We need the support under a decanter warmer's heating element, three per brewer, 6,000 a year.

Take the warmer's axis and the deck's top as datum. The plate's rim rests on the deck, and the underside of its floor is 1.5 mm below the datum. A ring element, 81 mm inside, 95 mm outside and 6.5 mm thick, lies against that floor. Its two ends turn down 48 mm behind the axis and are 6.5 mm thick.

A 1/4-28 stud on the plate's axis points down and takes a nut, 12.7 mm across flats with an 8 mm pilot. Upright sheet walls stand 201.6 mm apart, equally far from the axis.

The support has to keep the element centred and pressed to the plate, and the plate's rim on the deck, though heights may be 1 mm off either way. Aim for about 70 N. The element reaches about 200 °C.

A rigid support would leave a gap or lift the plate when heights are off, so the support itself is the spring. It is a 304 strip, 1.2 mm thick and 80 mm wide, that spans the walls and has a 15 mm flange down each one for spot welds.

With rigid ends it would give 192 × 200,000 × 11.5 / 200³ = 55 N/mm. The walls give a little, so I count on about 40. It hangs 1.7 mm low when free, and screwing in the plate draws it flat with about 70 N. The model shows it drawn flat. Made with its flanges at 90°, it would give no force at the right height, so they must be bent 2° further, through 92°. Welded flat to the walls, they then bow the strip down by 0.035 × 200 / 4 = 1.7 mm. One millimetre more gives 108 N. The stress is highest at the bends: 108 × 200 / 8 / 19.2 = 141 MPa from the load and 200,000 × 0.6 × 0.07 / 200 = 42 MPa from the bow, about 185 MPa together. Beside the centre hole the bow eases the load, so the stress is lower. 304 yields at about 205 MPa cold, but at only about 145 MPa at 200 °C. Should the bends get that hot, their skin yields and the strip takes a small set. It still springs, as a flat strip's full section holds until 1.5 × 145 = 218 MPa by the same sum.

The 80 mm width clears the element's turned-down ends. The centre hole is 8.1 mm for the nut's pilot. Four dimples, 2.4 mm high, centre the ring with 0.3 mm of play. A turret punch forms them along with the hole.

The model, in CadQuery:

```python
"""Warmer bracket. A leaf spring of about 40 N/mm that hangs 1.7 low when free. Screwing the plate in draws it up flat:
that holds the plate's rim on the deck and pinches the element, whatever the scatter of their heights.
It is drawn flat, as it sits with the plate screwed in; the flanges are made with a bend of 92 degrees, not 90.
z = 0 is its upper face, 8 mm below the deck's top."""

import cadquery as cq

T = 1.2
LIP = 15
COLUMN_W = 204
BAY_W = COLUMN_W - 2 * T
RING_HEATER_R = 44
RING_HEATER_W = 7
BRACKET_W = 80
DIMPLE_D, DIMPLE_H, BRACKET_HOLE_D = 4, 2.4, 8.1
DIMPLES_R = RING_HEATER_R - RING_HEATER_W / 2 - DIMPLE_D / 2 - DIMPLE_H - 0.3

dimpled = True

# the space between the flanges, with the inner bend radius
inside = (
    cq.Workplane("XY", origin=(0, 0, -T))
    .box(BAY_W - 2 * T, BRACKET_W, LIP, centered=(True, True, False))
    .translate((0, 0, -LIP))
    .edges("|Y and >Z")
    .fillet(T)
)

bracket = (
    cq.Workplane("XY", origin=(0, 0, -LIP))
    .box(BAY_W, BRACKET_W, LIP, centered=(True, True, False))
    .edges("|Y and >Z")
    .fillet(2 * T)
    .cut(inside)
    .cut(cq.Workplane("XY").circle(BRACKET_HOLE_D / 2).extrude(4, both=True))
)

if dimpled:
    cone = cq.Solid.makeCone(DIMPLE_D / 2 + DIMPLE_H, DIMPLE_D / 2, DIMPLE_H)
    dimples = (
        cq.Workplane("XY")
        .polarArray(DIMPLES_R, 45, 360, 4)
        .eachpoint(lambda loc: cone.moved(loc))
    )
    bracket = bracket.union(dimples).cut(dimples.translate((0, 0, -T)))

result = bracket
```
